- Carries one 12 kV pole on an earthed frame. Creepage 240 mm; next pole 210 mm away.
- Positions: forward of mounting face / height, mm.
- Frame bolts M10, on a face 148 forward: height 196 central; height 698, 17 either side.
- Interrupter 73 diameter, 131 high: axis 404, seat plate's underside at 417, M10 bolt below. Its 20 mm adjusting nut runs in a 23 mm bush above, top face 672.
- Contact sleeve M30: axis 310, clamped between 662 and 700. The 75 mm wide crosshead below travels 398–618, driven from behind.
- Lever axle 10 × 90: 432/637, 1.65 kN.
- Two guide plates, M6 screws from the sides: 293/409, 293/561.
- Outgoing bar 40 × 6: rear face 367, M12 at 60 and 378. At 378 the seat plate's 6 mm leg lies between bar and support. The outgoing connection's M12 is at 20, with its nut behind the bar.
- A clear guard, 55.6 square inside with 24 corners, sits at 672. The upper insulator's underside is at 745.
- A clear window covers the interrupter: 2.9 mm tapping screws from the sides, 404/627 and 437/411.
- Indoors, heat rises from 630 A; 6,000 a year.

One piece must insulate, locate and carry load, and 6,000 a year pays for a press mould. SMC suits the heat and voltage.

Two chambers sit back to back. The interrupter's opens forward with 1° of draft and the crosshead's opens rearward with 0.5°, so slides can form both. The body is 90 mm wide, which leaves about 5.5 mm of wall at the lever axle. Each wall takes 826 N there: 826/(10 × 5.5) = 15 MPa.

The guide plates' live screw heads sink 3.3 mm to lie flush, leaving 120 mm to the next pole's.

At the top, two 56 mm stand-offs behind a skirt lengthen the surface path to the frame. A slotted lower arm takes the third bolt. A trough and a ribbed leg back the outgoing bar.

The 12 mm floor and the bar's wall are drilled 22.25 mm for metal sleeves, so bolt force bypasses the SMC. The rounded boss on the roof keys the guard. Level pads under nuts and seat remove the draft.

CAD program (build123d, mm):

```python
"""Support.

x = 0 is the mounting face and forward is -x, so the brief's distances forward are negative here.
z is the height above the outgoing bar's lower end; y = 0 is the middle of the pole.
"""

from math import radians, tan
from build123d import *

UP = (Align.CENTER, Align.CENTER, Align.MIN)
CUT = Mode.SUBTRACT
SIDES = (-1, 1)
DRAFT, CORE_DRAFT = 1, 0.5
BUSH = (20, 23, 11.5, 30)
BEAM_X = -148
POLE_BOLT = (17, 698)
ARM_BOLT_Z = 196
POLE_BOLTS = (POLE_BOLT, (-POLE_BOLT[0], POLE_BOLT[1]), (0, ARM_BOLT_Z))
ROD_X, BOTTLE_X = -310, -404
BODY, BAND, LEG, SHIELD, ROOM = 45, 48, 22, 42, 37.8  # half widths
NOSE, CHIN, BACK_X, SPLIT_X = (-451, 672), (-445, 398), -283, -375
FLOOR_Z = 417
CEILING_Z = 662
ROOF_Z = NOSE[1]
BOSS_Z = 700
BELL_Z = 745
WALL, FLOOR, ARM_TOP = 10, 12, BELL_Z - 1.5
CROSS_X, SKIRT_X, STAND_OFF_D = -206, -165, 26  # two stand-offs behind a skirt give 240 of creepage to the beam
BOSS = (55, 24)  # across, corner radius: it keys the guard
BAR_X = -367
BAR_T = 6
BAR_HOLES = (20, 60, 378)
WINDOW_SCREWS = ((-404, 627), (-437, 411))
LEVER_PIVOT, CAM_PIVOT, GUIDE_SCREW = (-432, 637), (-293, 409), (-293, 561)
AXLE_D, SUNK = 10, 3.3  # live screw heads lie flush, 120 from the next pole's
GUIDE_Z = (377, 634)
INSERT_D = 20
BOSS_INSERT = (14, 16)
INSERT_FLANGE = 2
JOINT_SLEEVE = [(22, FLOOR), (29, 2)]


def outline(*corners, mode=Mode.ADD):
    """Draws a polygon in the open sketch; a corner's third number is its radius."""
    with BuildSketch() as shape:
        turning = sum(a[0] * b[1] - a[1] * b[0] for a, b in zip(corners, corners[1:] + corners[:1]))
        Polygon(*[c[:2] for c in corners][:: 1 if turning > 0 else -1], align=None)
        for x, y, radius in (c for c in corners if len(c) == 3):
            fillet(shape.vertices().sort_by_distance((x, y, 0))[0], radius)
    add(shape.sketch, mode=mode)


def oblong(x0, x1, y0, y1, *radius, mode=Mode.ADD):
    outline(*[(x, y, *radius) for x, y in ((x0, y0), (x1, y0), (x1, y1), (x0, y1))], mode=mode)


def prism(plane, u0, u1, v0, v1, length, taper=0, mode=Mode.ADD):
    """Adds or cuts a block that stands on the plane; a negative taper widens it."""
    with BuildSketch(plane) as foot:
        oblong(u0, u1, v0, v1)
    with BuildSketch(plane.offset(length)) as head:
        less = abs(length) * tan(radians(taper))
        oblong(u0 + less, u1 - less, v0 + less, v1 - less)
    loft([foot.sketch, head.sketch], ruled=True, mode=mode) if taper else extrude(foot.sketch, length, mode=mode)


def drill(d, at, way, depth):
    with Locations(Plane(at, z_dir=way)):
        Cylinder(d / 2, depth, align=UP, mode=CUT)


SUPPORT_HOLES = [
    *[(6.2, (x, s * BODY, z), (0, -s, 0), 9) for s in SIDES for x, z in (CAM_PIVOT, GUIDE_SCREW)],
    *[(6, (x, s * LEG, z), (0, -s, 0), 12) for s in SIDES for x, z in ((-324, 195), (-352, 28))],  # for the levers of a fuse trip; they stay empty on this unfused switch
    (INSERT_D, (BEAM_X, 0, ARM_BOLT_Z), (-1, 0, 0), 13),
    *[(JOINT_SLEEVE[0][0] + 0.25, at, way, FLOOR + 1) for at, way in (
        ((BOTTLE_X, 0, FLOOR_Z - FLOOR), (0, 0, 1)), ((BAR_X, 0, BAR_HOLES[1]), (1, 0, 0)), ((BAR_X + BAR_T, 0, BAR_HOLES[2]), (1, 0, 0)))],
]
STAND_OFF_TAPS = [(BOSS_INSERT[0], (BEAM_X - INSERT_FLANGE, y, z), (-1, 0, 0), BOSS_INSERT[1]) for y, z in POLE_BOLTS[:2]]
STEM_GUIDE_HOLE = (BUSH[1], (BOTTLE_X, 0, ROOF_Z), (0, 0, -1), FLOOR)
AXLE_HOLES = [(AXLE_D - 0.03, (LEVER_PIVOT[0], s * BODY, LEVER_PIVOT[1]), (0, -s, 0), 9) for s in SIDES]
WEB_X, HIP_Z, ARM_Z, LEG_X, TOE_Z, TROUGH = BAR_X + BAR_T + FLOOR, 371, (166, 226), -298, 18, (-354, 86, 356)
POCKETS = {  # by the way that each opens
    "-Z": [(Plane.XY.offset(230), -345, -317, -13, 13, -215, -CORE_DRAFT),  # hollow of the leg
           (Plane.XY.offset(78), -355, -300, -15.5, 15.5, -62, -CORE_DRAFT),
           (Plane.XY.offset(40), BAR_X - 3, -350, -15, 15, -25, -CORE_DRAFT),  # room for the nut at the bar's end
           (Plane.XY.offset(ARM_Z[1] + 16), -283, BEAM_X - WALL - 0.3, -14, 14, -90, -CORE_DRAFT),  # slot in the lower arm
           (Plane.XY.offset(ARM_Z[1]), -308, -280, -13, 13, -160, -CORE_DRAFT)],
    "+Z": [(Plane.XY.offset(ROOF_Z), -280, CROSS_X - WALL, -41.5, 41.5, 75, -CORE_DRAFT)],  # upper arm
    "-X": [(Plane.YZ.offset(SPLIT_X), -ROOM - 0.7, ROOM + 0.7, FLOOR_Z - 1, CEILING_Z - 1, -80, -DRAFT),  # for the interrupter
           (Plane.YZ.offset(BAR_X + BAR_T), -ROOM, ROOM, 355, FLOOR_Z - FLOOR + 0.5, -90, -DRAFT),
           (Plane.YZ.offset(-343), -13, 13, 172, 226, -30, -DRAFT)],
    "+X": [(Plane.YZ.offset(SPLIT_X), -ROOM, ROOM, 398, CEILING_Z, 230, -CORE_DRAFT),  # for the isolator
           (Plane.YZ.offset(WEB_X), -ROOM - 0.2, ROOM + 0.2, GUIDE_Z[0] - 0.5, 400, 75, -CORE_DRAFT),
           (Plane.YZ.offset(WEB_X), -15, 15, 361, 390, 75, -DRAFT),
           (Plane.YZ.offset(-347), -15.5, 15.5, 238, 385, 70, -DRAFT),
           (Plane.YZ.offset(CROSS_X), -41.5, 41.5, ROOF_Z, 750, 80, -CORE_DRAFT),
           (Plane.YZ.offset(SKIRT_X), -42, 42, 660, 750, 40, -CORE_DRAFT)],
}


def roof_hole(mode):
    with Locations((ROD_X, 0, CEILING_Z - 2)):  # for the lower contact
        Cone(15.2, 15.7, 45, align=UP, mode=mode)


def slab(section, half, radius):
    """Adds a section, extruded both ways, with its edges rounded."""
    with BuildPart() as block:
        extrude(section.sketch, half, both=True)
        fillet(block.faces().filter_by(Plane.XZ).edges(), radius)
    add(block.part)


drilled = (*SUPPORT_HOLES, *AXLE_HOLES, *STAND_OFF_TAPS, STEM_GUIDE_HOLE)

with BuildPart() as support:
    with BuildSketch(Plane.XZ, mode=Mode.PRIVATE) as body:  # open at the sides of the interrupter
        outline(NOSE, (-160, ROOF_Z), (-160, 648), (BACK_X, 556, 150), (BACK_X, HIP_Z), (BAR_X, HIP_Z), (-372, 396, 18), CHIN)
        outline((-460, 622), (-392, 620, 40), (-392, 421, 35), (-460, 419), mode=CUT)
    slab(body, BODY, 2)
    with BuildSketch(Plane.XZ, mode=Mode.PRIVATE) as roof:  # with the upper arm
        outline(NOSE, (-269, ROOF_Z), (-268, ARM_TOP), (-140, ARM_TOP), (-134, 728), (BEAM_X, ROOF_Z), (-158, 663), (NOSE[0] + 0.5, 663))
    slab(roof, BAND, 1.5)
    with BuildSketch(Plane.XZ, mode=Mode.PRIVATE) as leg:  # with the lower arm
        outline((BAR_X + 3, HIP_Z + 4), (LEG_X, HIP_Z + 4), (LEG_X, ARM_Z[1] + 2, 24), (BEAM_X, ARM_Z[1] - 2, 5), (BEAM_X, ARM_Z[0] + 2, 5),
                (-308, ARM_Z[0], 34), (-309, 69), (-338, TOE_Z), (BAR_X, TOE_Z), (BAR_X, HIP_Z - 10))
    slab(leg, LEG, 2.5)
    with BuildPart():  # trough behind the bar
        with BuildSketch(Plane.XY.offset(HIP_Z)):
            outline(*[(x, s * y) for s in SIDES for x, y in ((BAR_X, SHIELD), (-357, SHIELD), (-342, LEG))[::s]])
        extrude(amount=72 - HIP_Z)
        with BuildSketch(Plane.YZ):
            outline((-SHIELD, HIP_Z), (-SHIELD, 74, 24), (0, 72), (SHIELD, 74, 24), (SHIELD, HIP_Z))
        extrude(amount=BAR_X, mode=Mode.INTERSECT)
    x, z0, z1 = TROUGH
    with BuildSketch(Plane.XZ):
        outline((x - 55, z0 - 2), (x, z0), (x, z1), (x - 55, z1 + 2))
    revolve(axis=Axis((x - 55, 0, 0), (0, 0, 1)), mode=CUT)
    for z in (125, 268):  # ribs on the leg
        for s in SIDES:
            prism(Plane.XZ.offset(s * (LEG - 1)), -346, -309, z - 2.5, z + 2.5, s * 2.5, 20)
    for pocket in sum(POCKETS.values(), []):
        prism(*pocket, CUT)
    prism(Plane.XY.offset(FLOOR_Z - FLOOR), BOTTLE_X - 24, SPLIT_X, -21, 21, FLOOR)  # level seats
    prism(Plane.XY.offset(CEILING_Z), SPLIT_X, ROD_X + 24, -23, 23, 3)
    for z, less in ((ROOF_Z, 0), (BOSS_Z, 1)):
        with BuildSketch(Plane.XY.offset(z)), Locations((ROD_X, 0)):
            RectangleRounded(BOSS[0] - 2 * less, BOSS[0] - 2 * less, BOSS[1] - less)
    loft(ruled=True)
    roof_hole(CUT)
    with Locations(*[Plane.YZ.offset(CROSS_X) * Pos(at) for at in POLE_BOLTS[:2]]):
        Cone(STAND_OFF_D / 2 + 0.5, STAND_OFF_D / 2, BEAM_X - INSERT_FLANGE - CROSS_X, align=UP)
        Cone(5.5, 6, BEAM_X - INSERT_FLANGE - CROSS_X, align=UP, mode=CUT)
    for s in SIDES:  # oval panel, pad and screw holes on each side
        with BuildSketch(Plane.XZ.offset(s * BODY)), Locations((-336, 475)):
            Ellipse(30, 74)
        extrude(amount=-s, mode=CUT)
        with BuildSketch(Plane.XZ.offset(s * BODY)), Locations((-356, 571)):
            RectangleRounded(48, 30, 7, rotation=36)
        extrude(amount=s)
        for x, z in WINDOW_SCREWS:
            drill(2.3, (x, s * BODY, z), (0, -s, 0), 9)
        for x, z in (CAM_PIVOT, GUIDE_SCREW):
            drill(14.4, (x, s * BODY, z), (0, -s, 0), SUNK)
    for hole in drilled:
        drill(*hole)

result = support.part
```
